Design the pin that carries the hand grip of a ratchet-strap handle and joins the far ends of its two arms.

The grip is a plastic sleeve 94 mm long. Its bore is 10.9 mm over the middle 16 mm, and 11.1 mm or more elsewhere; the sleeve must not turn on the pin. The arms are 3 mm hardened plates that touch the sleeve's ends. The right one has an 11.6 mm hole, the left one 7.2 mm, and the pin goes in from the right once arms and sleeve are in place.

A gloved hand pulls with 500 N, sometimes all at mid-grip. The outside of both arms is within reach of that hand, so leave nothing sharp. Exposed to rain and salt, never dismantled. 200,000 a year.

Entering from the right decides the shape: everything steps down toward the left. First comes a dome, 20 mm across and 6.5 mm high, which bears on the right arm and is smooth to the hand. Under it an 11.4 mm neck fills the arm's hole; the hole is wider than the 11 mm body so that a knurl on the body, where the sleeve grips, can pass. On a plain body only a 0.1 mm press fit, which slackens as the plastic creeps, would keep the sleeve from turning. So the middle 16 mm of the body has a straight knurl, 11.4 mm across, whose 44 ridges bite 0.25 mm into the 10.9 mm bore. They run lengthwise, so on the way in they follow the grooves that they cut.

The body runs 94 mm to a shoulder against the left arm. A 7 mm tail goes through and is rolled over into a head 10 mm across; its 4 mm hollow makes that easy.

With 500 N at mid-span the body sees 500 x 97 / 4 = 12 N m, or 104 MPa where the knurl's grooves leave 10.6 mm, so soft steel is strong enough, and riveting needs it. I cold-head the pin from C10C, roll the knurl and plate it with black zinc.

The part in FreeCAD (millimetres):

```python
"""Grip pin. A long rivet: its dome bears on the right arm, its tail is rolled over outside the left one."""

import math

import FreeCAD as App
import Part
from FreeCAD import Vector

T = 3
DOME_D, DOME_H, DOME_RIM = 20, 6.5, 1
GRIP_PIN_D, GRIP_END_D, GRIP_HEAD_D, GRIP_HOLLOW = 11, 7, 10, (4, 3)
GRIP_NECK_D = 11.4                      # fills a hole that the pin's knurl can pass
KNURL_D, KNURL_L, KNURL_RIDGES = 11.4, 16, 44           # keeps the sleeve from turning
HEAD_H = 1.8
GRIP_L = 94


def grip_pin_top():
    """From the neck in the right arm to the rim of the dome, as (r, z)."""
    seat = GRIP_L / 2 + T
    return [(GRIP_PIN_D / 2, GRIP_L / 2), (GRIP_NECK_D / 2, GRIP_L / 2), (GRIP_NECK_D / 2, seat), (DOME_D / 2, seat), (DOME_D / 2, seat + DOME_RIM)]


# Shouldered lower half, with its hollow end rolled over outside the left arm
shank = Part.makeCylinder(GRIP_PIN_D / 2, GRIP_L / 2, Vector(0, 0, -GRIP_L / 2))
end = Part.makeCylinder(GRIP_END_D / 2, T, Vector(0, 0, -GRIP_L / 2 - T))
tip = Vector(0, 0, -GRIP_L / 2 - T - HEAD_H)
head = Part.makeCylinder(GRIP_HEAD_D / 2, HEAD_H, tip)
head = head.makeFillet(HEAD_H - 0.4, [e for e in head.Edges if e.BoundBox.ZMax < tip.z + HEAD_H / 2])
hollow = Part.makeCylinder(GRIP_HOLLOW[0] / 2, GRIP_HOLLOW[1], tip)
tail = shank.multiFuse([end, head]).cut(hollow)

# Upper half, with a spherical dome that is level at the crown
crown = (0, GRIP_L / 2 + T + DOME_H)
rise = DOME_H - DOME_RIM
dome_r = ((DOME_D / 2) ** 2 + rise**2) / (2 * rise)
half_angle = math.asin(DOME_D / 2 / dome_r) / 2
dome_mid = (dome_r * math.sin(half_angle), crown[1] - dome_r * (1 - math.cos(half_angle)))

points = [Vector(r, 0, z) for r, z in [crown, (0, 0), (GRIP_PIN_D / 2, 0), *grip_pin_top()]]
dome = Part.Arc(points[-1], Vector(dome_mid[0], 0, dome_mid[1]), points[0]).toShape()
profile = Part.Face(Part.Wire(Part.makePolygon(points).Edges + [dome]))
pin = profile.revolve(Vector(0, 0, 0), Vector(0, 0, 1), 360).fuse(tail)

# Straight knurl in the middle; rolling sinks its grooves as far as it raises its ridges
knurl_root_d = 2 * GRIP_PIN_D - KNURL_D
knurl_points = []
for k in range(2 * KNURL_RIDGES):
    r, angle = (KNURL_D if k % 2 else knurl_root_d) / 2, k * math.pi / KNURL_RIDGES
    knurl_points.append(Vector(r * math.cos(angle), r * math.sin(angle), -KNURL_L / 2))
knurl_points.append(knurl_points[0])

knurl_base = Vector(0, 0, -KNURL_L / 2)
plain_ring = Part.makeCylinder(KNURL_D / 2, KNURL_L, knurl_base).cut(
    Part.makeCylinder(GRIP_END_D / 2, KNURL_L, knurl_base)
)
knurl = Part.Face(Part.makePolygon(knurl_points)).extrude(Vector(0, 0, KNURL_L))

result = pin.cut(plain_ring).fuse(knurl).removeSplitter()
Part.show(result)
```
